A bathroom drawer has a cut-out in its floor, open to the rear, where the basin's trap hangs. This small wall closes the front of the cut-out and keeps toiletries off the trap. 3,000 a year.

- It stands on the 16 mm floor, along the cut-out's front edge.
- Two walls running rearward flank it, 145 mm apart and 52 mm high. Each has 8 × 30 mm dowels, 11 mm deep, centred 14 and 38 mm above the floor and 8 mm ahead of the cut-out's edge.
- A 4 × 40 mm countersunk screw comes up through the floor at mid-width, also 8 mm ahead of that edge.
- Contents, 10 kg at most, may be thrown against it: 100 N.
- Humid surroundings.

The dowels and the screw share one line, 8 mm ahead of the edge. A 16 mm board puts them all in the middle of its thickness and its rear face flush with the cut-out. It is 145 mm long and 52 mm high, to match the walls beside it.

Moisture-resistant MDF, sawn, bored and varnished, is enough: 100 N spread over four dowels is 25 N each. The holes in the ends are 20 mm deep, for 19 mm of dowel and a little glue.

The floor takes 16 mm of the screw, so 24 mm enters this wall. A 3 mm pilot hole, 26 mm deep, keeps the screw from splitting the board's edge.

CAD program (FreeCAD, mm):

```python
"""Notch front, drawn lying on its front face: y is the height above the drawer's floor, and the rear face, flush with the cut-out, is at z = 0."""

import FreeCAD as App
import Part
from FreeCAD import Vector

BOARD = 16
UPPER_WALL = 52
NOTCH_W = 145
DOWEL_D, DOWEL_L, DOWEL_IN, DOWEL_EDGE = 8, 30, 11, 14
END_HOLE = (DOWEL_D, DOWEL_L - DOWEL_IN + 1)
EDGE_PILOT = (3, 26)


def pair(width):
    """The two dowels across a strip."""
    return DOWEL_EDGE, width - DOWEL_EDGE


def board(length, width, dowels=(), thick=BOARD):
    """A board with its rear face at z = 0, bored for dowels in both ends; edges that are only sanded are drawn square"""
    p = Part.makeBox(length, width, thick, Vector(-length / 2, 0, -thick))
    diameter, depth = END_HOLE
    for s in (-1, 1):
        for y in dowels:
            hole = Part.makeCylinder(
                diameter / 2,
                depth,
                Vector(s * length / 2, y, -thick / 2),
                Vector(-s, 0, 0),
            )
            p = p.cut(hole)
    return p


length = NOTCH_W
wall = UPPER_WALL
screws = [0]

pilots = [
    Part.makeCylinder(
        EDGE_PILOT[0] / 2, EDGE_PILOT[1], Vector(x, 0, -BOARD / 2), Vector(0, 1, 0)
    )
    for x in screws
]

result = board(length, wall, pair(wall)).cut(pilots)
Part.show(result)
```
